A 600 mm wide steel cabinet for a workshop needs its bottom. Datum: the cabinet's centreline, the outer front face (y = 0) and the underside of this part (z = 0).

- Fit between the front and rear walls, whose inner faces lie at y 2 and 582. Both walls have 12 mm corner radii.
- Meet the removable side panels, whose lower edges are at z 51, just inside the cabinet's full width.
- Let four M12 levelling feet through at x ±265, y 45 and 520. Threaded bosses, 25 mm across, stand on the upper face there.
- Carry a loaded cabinet of up to 130 kg, even when it rocks on two diagonal feet: about 640 N a foot.
- 20 are needed each year.

About 640 N can come up through one foot, so the sheet must not work as a wide, soft plate. I fold it from 2 mm DC01 into a channel with 50 mm upstands along both sides. The feet sit only 35 mm from those sides, close to the stiff folds.

The bends have a 10 mm inside radius, which gives the 12 mm outside corner that the end walls follow. The upstands stop 1 mm below the side panels. Front and rear edges stay plain, because the end walls are welded there and close the channel.

The foot holes are 13.5 mm, plain clearance for M12. A thread in 2 mm of sheet would hold little more than one turn, so that job belongs to the bosses. The blank is laser-cut and needs just two bends.

The model, in build123d:

```python
"""Floor."""

from build123d import *

X, Y, Z = (1, 0, 0), (0, 1, 0), (0, 0, 1)
CUT = Mode.SUBTRACT
CLEAR = {3: 3.4, 4: 4.5, 5: 5.5, 6: 6.6, 8: 9, 12: 13.5}  # ISO 273 medium


def grid(us, vs):
    return [(u, v) for u in us for v in vs]


CAB_W, CAB_D = 600, 584  # the door brings the depth to 600
CAB_R = 12
CAB_X = CAB_W / 2
SHELL = 2
SKIRT = 50
FEET = grid((-265, 265), (45, 520))


def discs(d, points=((0, 0),)):
    with BuildSketch() as s:
        with Locations(*points):
            Circle(d / 2)
    return s.sketch


def outline(points):
    """A polygon through (u, v) corners; a third number rounds that corner."""
    ring = points if sum(a[0] * b[1] - a[1] * b[0] for a, b in zip(points, [*points[1:], points[0]])) > 0 else points[::-1]
    with BuildSketch() as s:
        Polygon(*[p[:2] for p in ring], align=None)
        for u, v, r in (p for p in ring if len(p) > 2):
            fillet(s.vertices().sort_by_distance((u, v, 0))[0], r)
    return s.sketch


def folded(points, t, r=None):
    """The section of folded sheet. The points run anticlockwise round its outside."""
    r, path = r or t, [Vector(*p) for p in points]
    inward = [(b - a).normalized().rotate(Axis.Z, 90) * t for a, b in zip(path, path[1:])]
    inner = [path[0] + inward[0], *(p + (m + n) / (1 + m.dot(n) / t**2) for p, m, n in zip(path[1:], inward, inward[1:])), path[-1] + inward[-1]]

    def side(line, radius):
        return [(p.X, p.Y, radius) if 0 < k < len(line) - 1 else (p.X, p.Y) for k, p in enumerate(line)]

    return outline(side(path, r + t) + side(inner, r)[::-1])


def slab(axis, a, b, sketch, mode=Mode.ADD):
    """Extrudes a sketch from a to b along X (drawn in y, z), Y (in x, z) or Z (in x, y)."""
    plane = {X: Plane.YZ.offset(a), Y: Plane.XZ.offset(-a), Z: Plane.XY.offset(a)}[axis]
    extrude(plane * sketch, abs(b - a), dir=Vector(axis) * (1 if b > a else -1), mode=mode)


def holes(axis, a, b, d, points=((0, 0),)):
    slab(axis, a, b, discs(d, points), CUT)


with BuildPart() as p:
    slab(Y, SHELL, CAB_D - SHELL, folded([(-CAB_X, SKIRT), (-CAB_X, 0), (CAB_X, 0), (CAB_X, SKIRT)], SHELL, CAB_R - SHELL))
    holes(Z, 0, SHELL, CLEAR[12], FEET)

result = p.part
```
